- Takes torque from a micro servo's last pinion to the horn, turns the position sensor and limits travel.
- Heights from the underside of the lower bearing.
- Ball bearings: 2.5 × 6 × 1.8 mm at 0; 5 × 8 × 2 mm at 10.0. The upper one comes on over the horn end; both must slide on by hand.
- Pinion: 11 teeth, module 0.3, 20°, shift +0.45, axis 6.17 mm away, teeth from 7.15 to 9.85. Ratio 30:11.
- Wheels on the pinion's axis: 8.82 mm across at 2.1 to 2.7; 8.78 mm at 5.6 to 7.15.
- Side walls 4.78 mm from the axis at the gear.
- Sensor: 2.5 mm hollow shaft, flat 0.75 mm off axis, from -0.8 to -3.3.
- Stop faces: parallel to the radii at ±95°, 0.7 mm beyond them, from 3.2 mm radius outward, tops at 6.8.
- Horn: 25-tooth spline, 4.9 mm, from 13.1; M2.5 screw.
- Load: 0.294 N m and 29 N sideways at 15.8. 50,000 a year.

Gear, lug and spline all carry the full 0.294 N m, so making them in one piece removes every joint between them. Metal injection moulding in 16MnCr5 forms the teeth and the fine spline. The journals are then turned and the M2.5 thread is cut 4 mm deep.

The gear has 30 teeth and a 9.3 mm tip circle, which leaves 0.13 mm to the side walls. A face of 2.25 mm spreads the 65 N tooth load.

Below the gear the shank is 3.2 mm thick and passes both wheels with at least 0.16 mm to spare. The journals are turned 0.016 mm under the bearing bores. Nickel plating takes 0.006 mm of that, and the shaft still lifts out by hand. A 5.6 mm hub above the gear can touch only the upper inner ring.

The lug is 1.4 mm thick and reaches 4.5 mm from the axis. It meets the stop faces over 2.5 mm², which gives 31 MPa at stall. A flat on the tail drives the sensor.

CAD program (FreeCAD, mm):

```python
"""Output shaft. Shaft, gear, stop lug and spline in one. The underside of the lower bearing, the brief's zero, is at z = 16.1."""

import math

import FreeCAD as App
import Part
from FreeCAD import Vector

LEAD_IN = 0.3
MODULE, WHEEL, WHEEL_TIP, THINNING = 0.3, 30, 9.3, 0.01  # the wheel's teeth are thinned
PRESSURE_ANGLE, SHIFT, DEDENDUM = 20, 0.45, 1.3
END_PLAY = 0.15
SHAFT_TOP, SPLINE_Z = 32.9, 29.2
SPLINE_D, SPLINE_ROOT_D, SPLINE_TEETH, TIP_D, TIP_CHAMFER = 4.9, 4.4, 25, 4.3, 30  # standard 25T horn spline
THREAD_D, THREAD_PITCH, THREAD_DEPTH, TAP_DRILL_DEPTH = 2.5, 0.45, 4.0, 5.4  # M2.5 horn screw
OUTPUT_GEAR_Z, OUTPUT_FACE, HUB_D = 23.55, 2.25, 5.6
SHANK_D, SHANK_DRAFT = 3.2, 0.3  # it passes the wheels on the centre pin
TAIL_Z, TAIL_FLAT, TAIL_FLAT_LENGTH = 13.0, 0.75, 2.5  # the flat turns the potentiometer
LUG_THICK, LUG_REACH, LUG_Z = 1.4, 4.5, 21.0
UPPER_BEARING, UPPER_BEARING_Z = (5, 8, 2), 26.1
LOWER_BEARING, LOWER_BEARING_Z = (2.5, 6, 1.8), 16.1
JOURNAL_PLAY = 0.016
JOURNAL_D, TAIL_D = UPPER_BEARING[0] - JOURNAL_PLAY, LOWER_BEARING[0] - JOURNAL_PLAY
SHANK_Z = LOWER_BEARING_Z + LOWER_BEARING[2]
HUB_TOP = UPPER_BEARING_Z - END_PLAY


def slope(degrees):
    return math.tan(math.radians(degrees))


def turned(*corners):
    """Solid of revolution about Z from (radius, z) corners."""
    points = [Vector(r, 0, z) for r, z in corners]
    face = Part.Face(Part.makePolygon(points + points[:1]))
    return face.revolve(Vector(0, 0, 0), Vector(0, 0, 1), 360)


def gear_outline(module, teeth, shift, tip_d, thinning=0, z=0, gap_first=False):
    """Involute teeth with fully rounded roots at height z, with a tooth on +x, or a gap."""
    angle, step = math.radians(PRESSURE_ANGLE), 2 * math.pi / teeth
    pitch_r, tip_r = module * teeth / 2, tip_d / 2
    base_r, root_r = pitch_r * math.cos(angle), pitch_r - module * (DEDENDUM - shift)
    thick = module * (math.pi / 2 + 2 * shift * math.tan(angle)) - thinning

    def half(r):
        lean = math.acos(min(base_r / r, 1))
        return thick / (2 * pitch_r) + math.tan(angle) - angle - math.tan(lean) + lean

    def polar(r, turn):
        return Vector(r * math.cos(turn), r * math.sin(turn), z)

    def spline(points):
        curve = Part.BSplineCurve()
        curve.interpolate(points)
        return curve.toShape()

    foot_r = max(base_r, root_r + base_r * (step / 2 - half(base_r)))
    radii = [foot_r + (tip_r - foot_r) * share for share in (0, 0.1, 0.3, 0.6, 1)]
    edges = []
    for k in range(teeth):
        middle = (k + gap_first / 2) * step
        rise, fall = ([polar(r, middle + side * half(r)) for r in radii] for side in (-1, 1))
        edges += [
            spline(rise),
            Part.Arc(rise[-1], polar(tip_r, middle), fall[-1]).toShape(),
            spline(fall[::-1]),
            Part.Arc(fall[0], polar(root_r, middle + step / 2), polar(foot_r, middle + step - half(foot_r))).toShape(),
        ]
    return Part.Face(Part.Wire(edges))


def spline_outline(z):
    """Straight serration: narrow lands at tip and root, flanks at about 37 degrees to the radius."""
    step = 2 * math.pi / SPLINE_TEETH
    corners = [(SPLINE_ROOT_D, -0.42), (SPLINE_D, -0.1), (SPLINE_D, 0.1), (SPLINE_ROOT_D, 0.42)]
    points = [Vector(d / 2 * math.cos((k + part) * step), d / 2 * math.sin((k + part) * step), z)
              for k in range(SPLINE_TEETH) for d, part in corners]
    return Part.Face(Part.makePolygon(points + points[:1]))


def lug_outline(z):
    side = LUG_THICK / 2
    end = math.sqrt(LUG_REACH ** 2 - side ** 2)
    sides = Part.makePolygon([Vector(end, side, z), Vector(0, side, z), Vector(0, -side, z), Vector(end, -side, z)])
    tip = Part.Arc(Vector(end, -side, z), Vector(LUG_REACH, 0, z), Vector(end, side, z)).toShape()
    return Part.Face(Part.Wire(sides.Edges + [tip]))


def shaft_body():
    """Tail with its flat, shank, stop lug, gear, hub and journal, at the heights that they have in the case."""
    shank_r, tail_r, journal_r = SHANK_D / 2, TAIL_D / 2, JOURNAL_D / 2
    body = turned((0, TAIL_Z), (tail_r, TAIL_Z), (tail_r, SHANK_Z),
                  (shank_r - (OUTPUT_GEAR_Z - SHANK_Z) * slope(SHANK_DRAFT), SHANK_Z), (shank_r, OUTPUT_GEAR_Z),
                  (HUB_D / 2, OUTPUT_GEAR_Z), (HUB_D / 2, HUB_TOP), (journal_r, HUB_TOP),
                  (journal_r, SPLINE_Z), (0, SPLINE_Z))
    body = body.cut(Part.makeBox(SHANK_D, SHANK_D, TAIL_FLAT_LENGTH, Vector(TAIL_FLAT, -SHANK_D / 2, TAIL_Z)))
    lug = lug_outline(LUG_Z).extrude(Vector(0, 0, OUTPUT_GEAR_Z - LUG_Z))
    body = body.fuse(lug).removeSplitter()
    gear = gear_outline(MODULE, WHEEL, -SHIFT, WHEEL_TIP, THINNING, OUTPUT_GEAR_Z, gap_first=True)
    return body.fuse(gear.extrude(Vector(0, 0, OUTPUT_FACE))).removeSplitter()


journal_r, tail_r = JOURNAL_D / 2, TAIL_D / 2
shaft = shaft_body()
shaft = shaft.fuse(spline_outline(SPLINE_Z).extrude(Vector(0, 0, SHAFT_TOP - SPLINE_Z))).removeSplitter()

# chamfers of tip, journal and tail
shaft = shaft.cut(turned((TIP_D / 2, SHAFT_TOP), (TIP_D / 2 + slope(TIP_CHAMFER), SHAFT_TOP - 1), (SPLINE_D, SHAFT_TOP)))
shaft = shaft.cut(turned((journal_r - 0.03, SPLINE_Z), (journal_r + 0.03, SPLINE_Z - 2 * LEAD_IN), (journal_r + 0.03, SPLINE_Z)))
shaft = shaft.cut(turned((tail_r - LEAD_IN, TAIL_Z), (tail_r + LEAD_IN, TAIL_Z), (tail_r + LEAD_IN, TAIL_Z + 2 * LEAD_IN)))

# thread for the horn screw
drill_r = (THREAD_D - THREAD_PITCH) / 2
drill_z = SHAFT_TOP - TAP_DRILL_DEPTH
shaft = shaft.cut(turned((0, drill_z - drill_r * slope(20)), (drill_r, drill_z), (drill_r, SHAFT_TOP - THREAD_DEPTH),
                         (THREAD_D / 2, SHAFT_TOP - THREAD_DEPTH), (THREAD_D / 2, SHAFT_TOP - 0.1),
                         (THREAD_D / 2 + 0.1, SHAFT_TOP), (0, SHAFT_TOP)))

result = shaft.removeSplitter()
Part.show(result)
```
